This deck closes the electronics bay of a quadcopter and carries its battery. Datum: aircraft centre, nose toward −y. 100 a year.

- Four arm brackets, on the 45° diagonals, meet it from below. Each has four M4 threads, 82 and 104 mm out and 10 mm to each side. At full thrust each bracket pushes 0.86 kN in the deck's plane.
- M3 standoffs at (±40, −114), (±40, 110) and (±76, ±40).
- A battery socket comes up from below at (0, −127). Its nose is 22 x 10 mm with corners of 1.5 mm radius, and it has M3 threads at x = ±17.
- A thin aerial lead drops past the deck on each diagonal, about 95 mm out. The deck must lift off without unplugging it.
- The 3.7 kg battery rests on pads near (±34, ±81) and presses with up to 87 N.
- Live 22.2 V leads lie close below.
- The hull's lip stands ahead of it at y = −138.7, and beside it at x = ±83.7 between the front and rear brackets.

The deck lies over live leads and takes both battery and arm loads, so I want a stiff sheet that insulates. Phenolic laminate, 2 mm thick, does this at about half the weight of aluminium. It is flat, so it is routed in one setting.

Each bracket's 0.86 kN is shared by four M4 screws: 215 N on 4 x 2 mm is 27 MPa of bearing. A 30 mm wide lobe runs out to 112 mm on each diagonal to reach the outer screws.

The aerial leads get 6 mm slots that are open at the lobes' ends, between the two rows of screws. The deck then lifts straight off with the leads in place. The socket's opening is 22.4 x 10.4 mm, which leaves 0.2 mm along each side and 0.08 mm at the rounded corners. The front edge stops at y = −137.5, 1.2 mm short of the hull's lip, and the sides at x = ±83, 0.7 mm short of it.

The part in CadQuery (millimetres):

```python
"""Upper plate."""

import math
import cadquery as cq

HINGE_R = 132  # centre line to each hinge
ARMS = {"front right": 315, "rear right": 45, "rear left": 135, "front left": 225}
CLEAR = {2: 2.4, 2.5: 2.9, 3: 3.4, 4: 4.5}
ROOT_W = 28
ROOT_SCREWS = [(x, y) for x in (-50, -28) for y in (-10, 10)]
PLATE_T = 2
PLATE_SIDE, LOBE_R = 83, 112
UPPER_ENDS = ((52, -137.5), (40, 116))
POST_X, END_POST_Y = 40, (-114, 110)
END_POSTS = [(s * POST_X, y) for y in END_POST_Y for s in (-1, 1)]
SIDE_POSTS = [(x, y) for x in (-76, 76) for y in (-40, 40)]
LEAD_SLOT_R, LEAD_SLOT = 95, 6  # aerial leads drop into the hinge roots; open to the edge, so that the deck lifts off them
SOCKET_Y = -127
SOCKET = (24, 12, 14)
SOCKET_SCREW_X = 17


def turned(x, y, angle):
    c, s = math.cos(math.radians(angle)), math.sin(math.radians(angle))
    return x * c - y * s, x * s + y * c


def slab(corners, thickness):
    """A polygonal plate; the third number at a corner is its radius."""
    body = cq.Workplane("XY").polyline([c[:2] for c in corners]).close().extrude(thickness)
    for x, y, radius in corners:
        corner = cq.selectors.NearestToPointSelector((x, y, thickness / 2))
        body = body.edges("|Z").edges(corner).fillet(radius)
    return body


def both_sides(half):
    return [*half, *[(-c[0], *c[1:]) for c in reversed(half)]]


def on_arms(points):
    """Points given along one arm, on all four."""
    return [turned(x, y, angle) for angle in ARMS.values() for x, y in points]


def plate_plan(ends):
    (nose_x, nose_y), (tail_x, tail_y) = ends
    half = ROOT_W / 2 + 1
    waist = PLATE_SIDE - half * math.sqrt(2)
    front, rear = (
        [(*turned(LOBE_R, y, ARMS[name]), 4) for y in (-half, half)]
        for name in ("front right", "rear right")
    )
    return both_sides([
        (nose_x, nose_y, 8),
        (front[0][0], front[0][1] - 14, 8),
        *front,
        (PLATE_SIDE, -waist, 5),
        (PLATE_SIDE, waist, 5),
        *rear,
        (tail_x + 14, tail_x + 14 + half * math.sqrt(2), 5),
        (tail_x + 8, tail_y, 10),
    ])


ROOT_BOLTS = on_arms([(HINGE_R + x, y) for x, y in ROOT_SCREWS])
POSTS = END_POSTS + SIDE_POSTS
SOCKET_BOLTS = [(x, SOCKET_Y) for x in (-SOCKET_SCREW_X, SOCKET_SCREW_X)]
UPPER_HOLES = {CLEAR[4]: ROOT_BOLTS, CLEAR[3]: POSTS + SOCKET_BOLTS}

lead_slots = (
    cq.Workplane("XY")
    .polarArray(LOBE_R, 45, 360, 4)
    .slot2D(2 * (LOBE_R - LEAD_SLOT_R + LEAD_SLOT), LEAD_SLOT)
    .extrude(PLATE_T)
)
socket_opening = (
    cq.Workplane("XY")
    .center(0, SOCKET_Y)
    .rect(SOCKET[0] - 1.6, SOCKET[1] - 1.6)
    .extrude(PLATE_T)
    .edges("|Z")
    .fillet(2)
)

plate = slab(plate_plan(UPPER_ENDS), PLATE_T).cut(lead_slots).cut(socket_opening)
for d, points in UPPER_HOLES.items():
    plate = plate.cut(cq.Workplane("XY").pushPoints(points).circle(d / 2).extrude(PLATE_T))

result = plate
```
